A drone's centre frame is two flat plates with six arms clamped between them. This part closes the frame's edge between a side arm and the next arm, 60 degrees round. Datum: frame centre at mid-height, x along the side arm.

- The plates are 2 mm thick and 56 mm apart. Their edges lie 278 mm out along x and 332 mm out along the 60 degree arm.
- Each plate has three slots, 14.4 x 2.4 mm: centred at (274, 70) and (274, 190), running along y, and at (226.4, 248), running at 150 degrees.
- The arms' clamp blocks reach 31 mm to each side of their arm's axis.
- Two thin aerial leads pass at y = 48, mid-height, in a rubber grommet for a 12 mm hole in 2 mm sheet.
- It keeps out spray and hands and carries no flight load.
- All four such corners should take the same piece: 240 a year.

The slots lie on two straight lines that meet at 60 degrees, so one strip of sheet with one bend closes the gap. I use 2 mm 5052-H32, which bends well, suits the grommet and leaves 0.4 mm of play in the slots. It is laser cut, bent once at 5 mm inside radius and anodised.

The strip is 56 mm high and fills the space between the plates. Three pairs of tabs, 14 mm wide, reach through both plates and end flush at 60 mm. Their corners are chamfered 1 mm to find the slots as the upper plate comes down. Once the plates are bolted together the panel can't leave, so it needs no screws.

Each end stops 0.5 mm short of a clamp block. The 12 mm grommet hole is at mid-height, and the tabs are alike above and below. The piece can therefore be turned over, and one part number fits all four corners.

CAD program (FreeCAD, mm):

```python
"""Side panel."""

import math
import FreeCAD as App
import Part
from FreeCAD import Vector

ARMS = 6
ARM_ANGLES = [360 / ARMS * k for k in range(ARMS)]
SHEET = 2
FRAME_SIDE, FRAME_CORNER = 278, 332  # from the middle to the side faces and to the slanted ones
FRAME_END = 304
FRAME_GAP = 56
ROOT_WIDTH = 62
PANEL_INSET, PANEL_GAP, PANEL_BEND_R = 3, 0.5, 5
TAB_WIDTH = 14
TAB_LEAD = 1
SIDE_TABS, SLANT_TAB = (70, 190), 55  # along the side, and from the corner along the slant
COAX_Y = 48
GROMMETS = {"large": (40, 32), "medium": (30, 24), "small": (12, 8)}  # hole, bore; this panel takes the small one


def polar(radius, angle, across=0):
    c, s = math.cos(math.radians(angle)), math.sin(math.radians(angle))
    return radius * c - across * s, radius * s + across * c


def octagon(side, end, corner):
    """Corners of the frame's plan; the slanted faces are square to the diagonal arms."""
    c, s = polar(1, ARM_ANGLES[1])
    x, y = (corner - s * end) / c, (corner - c * side) / s
    return [(side, y), (x, end), (-x, end), (-side, y), (-side, -y), (-x, -end), (x, -end), (side, -y)]


def bent_section(line, thickness, inside):
    """The section of a sheet bent once to the left, about its middle line; inside is the bend's inside radius."""
    start, corner, end = [Vector(x, y, 0) for x, y in line]
    way_in, way_out = (corner - start).normalize(), (end - corner).normalize()
    left_in, left_out = Vector(-way_in.y, way_in.x, 0), Vector(-way_out.y, way_out.x, 0)
    middle = inside + thickness / 2
    back = middle * math.tan(way_in.getAngle(way_out) / 2)
    centre = corner - way_in * back + left_in * middle
    outward = (corner - centre).normalize()
    sides = []
    for r in (inside + thickness, inside):
        sides.append([
            start + left_in * (middle - r),
            centre - left_in * r,
            centre + outward * r,
            centre - left_out * r,
            end + left_out * (middle - r),
        ])
    a, b = sides
    edges = [
        Part.LineSegment(a[0], a[1]).toShape(),
        Part.Arc(a[1], a[2], a[3]).toShape(),
        Part.LineSegment(a[3], a[4]).toShape(),
        Part.LineSegment(a[4], b[4]).toShape(),
        Part.LineSegment(b[4], b[3]).toShape(),
        Part.Arc(b[3], b[2], b[1]).toShape(),
        Part.LineSegment(b[1], b[0]).toShape(),
        Part.LineSegment(b[0], a[0]).toShape(),
    ]
    return Part.Face(Part.Wire(edges))


def heading(point, angle):
    """A place whose x points along angle."""
    return App.Placement(Vector(point[0], point[1], 0), App.Rotation(Vector(0, 0, 1), angle))


PANEL_MIDDLE = PANEL_INSET + SHEET / 2
PANEL_CORNER = octagon(FRAME_SIDE - PANEL_MIDDLE, FRAME_END - PANEL_MIDDLE, FRAME_CORNER - PANEL_MIDDLE)[0]
SLANT = ARM_ANGLES[1] + 90  # heading of a slanted face
SLANT_TAB_AT = tuple(a + b for a, b in zip(PANEL_CORNER, polar(SLANT_TAB, SLANT)))
SIDE_PANEL_LINE = [(PANEL_CORNER[0], ROOT_WIDTH / 2 + PANEL_GAP), PANEL_CORNER, polar(FRAME_CORNER - PANEL_MIDDLE, ARM_ANGLES[1], -ROOT_WIDTH / 2 - PANEL_GAP)]
SIDE_TAB_PLACES = [heading((PANEL_CORNER[0], y), 90) for y in SIDE_TABS] + [heading(SLANT_TAB_AT, SLANT)]


def tab_pair():
    """A tab at each edge of a panel, chamfered to find its slot."""
    x, z = TAB_WIDTH / 2, FRAME_GAP / 2 + SHEET
    corners = [
        (x, -z + TAB_LEAD), (x, z - TAB_LEAD), (x - TAB_LEAD, z), (-x + TAB_LEAD, z),
        (-x, z - TAB_LEAD), (-x, -z + TAB_LEAD), (-x + TAB_LEAD, -z), (x - TAB_LEAD, -z),
    ]
    points = [Vector(px, -SHEET / 2, pz) for px, pz in corners]
    return Part.Face(Part.makePolygon(points + points[:1])).extrude(Vector(0, SHEET, 0))


def make_side_panel():
    section = bent_section(SIDE_PANEL_LINE, SHEET, PANEL_BEND_R)
    panel = section.translated(Vector(0, 0, -FRAME_GAP / 2)).extrude(Vector(0, 0, FRAME_GAP))
    tabs = [tab_pair().transformed(place.toMatrix()) for place in SIDE_TAB_PLACES]
    panel = panel.multiFuse(tabs).removeSplitter()
    hole = Part.makeCylinder(GROMMETS["small"][0] / 2, 2 * PANEL_MIDDLE, Vector(FRAME_SIDE, COAX_Y, 0), Vector(-1, 0, 0))
    return panel.cut(hole)


result = make_side_panel()
Part.show(result)
```
